- On a lift column, a hanging loop of energy chain and a dust hose sway as the carriage moves. This guard gives them a smooth face to lean on and keeps them off rails and corners.
- Datum: the column's right and front faces. It is 100 wide and 200 deep.
- Rails on the left face reach 142 left of the right face. A plate on the carriage travels 160 left of it.
- A terminal box on the carriage travels 25 in front of the front face.
- Fixing: three M5 threads in the right face, 45 behind the front, 525 apart.
- Two guards stand one above the other. An arm 50 high sits between them, its centre 140 from the nearest thread of either guard.
- Dusty; light contact only. 80 a year.

The guard has to cover the front of the column and the ends of the rails, in the narrow space behind the passing terminal box.

It is one L-shaped sheet, 2 mm DC01, laser-cut and bent once. The side wing, 80 deep, lies on the column's right face and takes three screws. The front wing stands 20 in front of the column, which leaves 5 to the box. It reaches 147 across, 3 past the rails yet 15 short of the carriage plate.

The bend has an inside radius of 2, so the chain meets a rounded corner and not the column's edge. Each guard is 1,250 long, with holes at 100, 625 and 1,150 from its lower end. Both thus end 15 short of the arm, and one part serves above and below. Powder coating gives hose and chain a smooth surface.

The part in FreeCAD (millimetres):

```python
"""Chain guide. The loops of the energy chain and the dust hose lean on it, clear of the rails and the column's corners.

X runs to the right, Y to the back and Z up from the guard's lower end. The column's right face lies at X 390, its front face at Y -425.
"""

import FreeCAD as App
import Part
from FreeCAD import Vector

COLUMN = (100, 200, 8)
COLUMN_X = 340
COLUMN_N = -325
COLUMN_FACE = COLUMN_X - COLUMN[0] / 2
CHAIN_GUIDE = (245, -445, 1250, 2)
CHAIN_GUIDE_SCREWS = (100, 625, 1150)
CLEAR = {3: 3.4, 4: 4.5, 5: 5.5, 6: 6.6, 8: 9, 10: 11, 12: 13.5}
RIGHT, UP = Vector(1, 0, 0), Vector(0, 0, 1)

CHAIN_ARM_N = COLUMN_N - COLUMN[1] / 2 + 45

(edge, face, length, t), side = CHAIN_GUIDE, COLUMN_FACE + COLUMN[0]
back = CHAIN_ARM_N + 15

# The section of the sheet, with a bend of inside radius t
bend = Vector(side - t, face + 2 * t, 0)
diagonal = Vector(1, -1, 0).normalize()
outer_start, outer_end = Vector(side - t, face, 0), Vector(side + t, face + 2 * t, 0)
inner_start, inner_end = Vector(side, face + 2 * t, 0), Vector(side - t, face + t, 0)
section = Part.Wire([
    Part.LineSegment(Vector(edge, face, 0), outer_start).toShape(),
    Part.Arc(outer_start, bend + diagonal * (2 * t), outer_end).toShape(),
    Part.LineSegment(outer_end, Vector(side + t, back, 0)).toShape(),
    Part.LineSegment(Vector(side + t, back, 0), Vector(side, back, 0)).toShape(),
    Part.LineSegment(Vector(side, back, 0), inner_start).toShape(),
    Part.Arc(inner_start, bend + diagonal * t, inner_end).toShape(),
    Part.LineSegment(inner_end, Vector(edge, face + t, 0)).toShape(),
    Part.LineSegment(Vector(edge, face + t, 0), Vector(edge, face, 0)).toShape(),
])
guide = Part.Face(section).extrude(UP * length)

for z in CHAIN_GUIDE_SCREWS:
    # The drill runs 1 mm past the sheet on both sides
    guide = guide.cut(Part.makeCylinder(CLEAR[5] / 2, t + 2, Vector(side - 1, CHAIN_ARM_N, z), RIGHT))

result = guide
Part.show(result)
```
